A robot's side brush is driven through a small gearbox, and this is the half of its case that carries the motor. Coordinates are from the output axis, depths from the motor's mounting face. The motor, an RF-320 with a 6.4 mm boss and two M2 holes 17 mm apart, sits at (28.7, -22.8). An intermediate gear, 30.7 mm across, turns on a 2 mm knurled pin at (19.7, -7.2). The output gear, 36.7 mm across, ends in an 8.04 mm plain journal at depth 1.2; a bearing in the cover carries its other end. The cover meets this half at depth 12.2. Chassis screws of 2.9 mm stand at (-7, -23.5), (38, 5) and (23, -42). The output turns at 200 rpm with peaks of 0.1 N m. Dust must stay out. The yearly number is 300,000.

Pin, journal and motor must keep their distances while the motor warms the case, so this half is moulded in 30% glass-filled nylon. It is a tray 12.2 mm deep with 1.6 mm walls. Its outline wraps round the three shafts and leaves over 0.6 mm beside the gears' teeth.

The pin's hole is 1.985 mm, so that the knurl bites. The output journal carries only a few newtons, because the brush's tufts are soft. A blind bore of 8.15 mm, 1 mm deep, is enough for it, and its closed end keeps dust out. The motor locates by its boss in a 6.5 mm hole and is screwed from inside, before the gears go in.

The cover needs no screws of its own. Three ears, 2 mm thick, lie on the rim, and the chassis screws clamp case, cover and chassis in one go. Everything opens one way, so a two-plate mould with an edge gate makes it.

The part in OpenSCAD (millimetres):

```openscad
// Brush case.

$fn = 96;
eps = 0.01;

WALL = 2.0;
DRAFT = 0.6;
SCREW = 2.9;                                  // thread-forming screws
KNURLED = -0.015;
BRUSH_STAGES = [[0.5, 12, 60], [0.5, 12, 72]];                                      // 30 : 1
CASE_WALL = 1.6;
CASE_RIM = 12.2;
GEAR_PIN = 2.0;
RF320 = [2, 6.4, 17, 2];

function out_at(r, angle, about = [0, 0]) = about + r * [cos(angle), sin(angle)];

// Pinions are shifted out and their wheels in by as much.
function spacing(stage) = stage[0] * (stage[1] + stage[2]) / 2;

// Shafts from the motor on; the last one lies at the origin.
BRUSH_WAYS = [120, 160];
OUTPUT = [0, 0];
MIDDLE = out_at(-spacing(BRUSH_STAGES[1]), BRUSH_WAYS[1], OUTPUT);
MOTOR = out_at(-spacing(BRUSH_STAGES[0]), BRUSH_WAYS[0], MIDDLE);

BRUSH_EARS = [[-7, -23.5], [38, 5], [23, -42]];
BRUSH_OUTLINE = [[OUTPUT, 20.7], [MOTOR, 13.2], [MIDDLE, 17.7]];

// A band round the gears from z0 to z1, narrowing by the draft from the rim down.
module brush_outline(z0, z1, grow = 0, draft = 0) {
    hull()
        for (c = BRUSH_OUTLINE)
            translate([c[0].x, c[0].y, z0])
                cylinder(h = z1 - z0,
                         r1 = c[1] + grow - (CASE_RIM - z0) * tan(draft),
                         r2 = c[1] + grow - (CASE_RIM - z1) * tan(draft));
}

module disc(d, at, z0, z1) {
    translate([at.x, at.y, z0])
        cylinder(h = z1 - z0, d = d);
}

module slot(a, b, width, z0, z1) {
    hull() {
        disc(width, a, z0, z1);
        disc(width, b, z0, z1);
    }
}

// Pin hole with a lead-in.
module pin_hole(at) {
    r = (GEAR_PIN + KNURLED) / 2;
    top = CASE_WALL + 0.5;
    translate(at)
        rotate_extrude()
            polygon([
                [0, -eps], [r, -eps], [r, CASE_WALL + 0.1],
                [r + 0.3, top], [r + 0.3, top + eps], [0, top + eps]
            ]);
}

module gear_tray() {
    difference() {
        union() {
            difference() {
                brush_outline(0, CASE_RIM, draft = DRAFT);
                brush_outline(CASE_WALL, CASE_RIM + eps, -CASE_WALL, DRAFT);
            }
            disc(5, MIDDLE, CASE_WALL - eps, CASE_WALL + 0.5);
            disc(11, OUTPUT, CASE_WALL - eps, CASE_WALL + 0.5);
        }
        pin_hole(MIDDLE);

        // plain journal
        disc(8.15, OUTPUT, 1.1, CASE_WALL + 0.5 + eps);

        // The motor's two holes lie square to its first stage.
        disc(RF320[1] + 0.1, MOTOR, -eps, CASE_WALL + eps);
        for (turn = [90, -90])
            disc(RF320[3] + 0.2, out_at(RF320[2] / 2, BRUSH_WAYS[0] + turn, MOTOR),
                 -eps, CASE_WALL + eps);
    }
}

module brush_ears(z0, z1) {
    difference() {
        for (at = BRUSH_EARS)
            slot(at, [0.8 * at.x + 3, 0.8 * at.y - 2], 7.5, z0, z1);
        brush_outline(z0 - 3, z1 + 3, -1);
        for (at = BRUSH_EARS)
            disc(SCREW + 0.3, at, z0 - eps, z1 + eps);
    }
}

union() {
    gear_tray();
    brush_ears(CASE_RIM - WALL, CASE_RIM);
}
```
